A wall printer rolls along two steel rails and is driven by the grip of its rollers. The rollers on the far rail guide it. This one runs on the near rail, carries and drives, and must not steer.

Datum: the rail's middle, with the axle 35 mm above the rail's top.

- Rail: 15 mm wide, 15 mm high, with 7.5 mm counterbores in its top.
- The gauge may be out by 1 mm either way.
- The machine may be set down up to 5 mm aside and must find the rail by itself.
- Axle: 20 mm h6, with a 6 x 6 key, 20 mm long, its middle 18 mm inward of the rail's middle. Its top is 12.5 mm from the axle's centre.
- Load: up to 450 N, with 3 N m of drive.
- Room: a guard stands 40 mm inward of the rail's middle, the deck 51 mm above the axle.
- Needed: 400 a year.

Grip and an exact rolling radius matter here, so the roller is plain steel on steel: C45, turned, with a broached keyway, and blackened rather than painted.

The axle's height sets the tread at 70 mm. The groove is 18 mm wide on a 15 mm rail, which leaves 1.5 mm each side for 1 mm of gauge error. The flanges are 84 mm across. Their inner faces stand straight for 2 mm, then open at 45 degrees by 5 mm a side, so a rail that lies 5 mm off still meets the slope.

Over a counterbore only 7.5 mm of the rail's width carries. At 450 N the contact pressure there is about 250 MPa, which C45 bears.

A 42 mm hub reaches 30 mm inward, over the key and 10 mm short of the guard. An M6 set screw in it, 23 mm from the rail's middle, presses on the key and keeps the roller in place along the axle.

The model, in CadQuery:

```python
"""Track roller. The axle runs along z: z = 0 is over the rail's middle, +z points inward, and the key lies toward +x."""

import cadquery as cq

RAIL_15 = (15, 15, 11, 4.5, 7.5, 5.3)
ROLLER_D = 70
AXLE_D = 20
HUB_PLAY = 0.02
KEY_W = 6
KEY_TOP = 12.8
ROLLER_FLANGE = 84
ROLLER_LEAD = 5
ROLLER_W = 32
ROLLER_HUB = (42, 30)
ROLLER_SCREW = 23
ROLLER_GROOVES = {"Track roller": RAIL_15[0] + 3, "Guide roller": RAIL_15[0] + 0.1}  # the rail at the wall guides, and the other takes up the gauge's error

name = "Track roller"

bore, tread, rim, hub, g, w, end = (AXLE_D + HUB_PLAY) / 2, ROLLER_D / 2, ROLLER_FLANGE / 2, ROLLER_HUB[0] / 2, ROLLER_GROOVES[name] / 2, ROLLER_W / 2, ROLLER_HUB[1]
flank = [(tread, g), (rim - ROLLER_LEAD, g), (rim, g + ROLLER_LEAD), (rim, w - 0.5), (rim - 0.5, w)]
roller = (
    cq.Workplane("XZ")
    .polyline([(bore, 0.5 - w), (bore + 0.5, -w), *[(r, -z) for r, z in flank[::-1]], *flank, (hub, w), (hub, end - 1), (hub - 1, end), (bore + 0.5, end), (bore, end - 0.5)])
    .close()
    .revolve(360, (0, 0), (0, 1))
)
keyway = cq.Workplane("XY", origin=(0, 0, -w)).box(KEY_TOP, KEY_W, w + end, centered=(False, True, False))
screw = cq.Workplane("YZ", origin=(hub, 0, ROLLER_SCREW)).circle(6 / 2).extrude(bore - hub)

result = roller.cut(keyway).cut(screw)
```
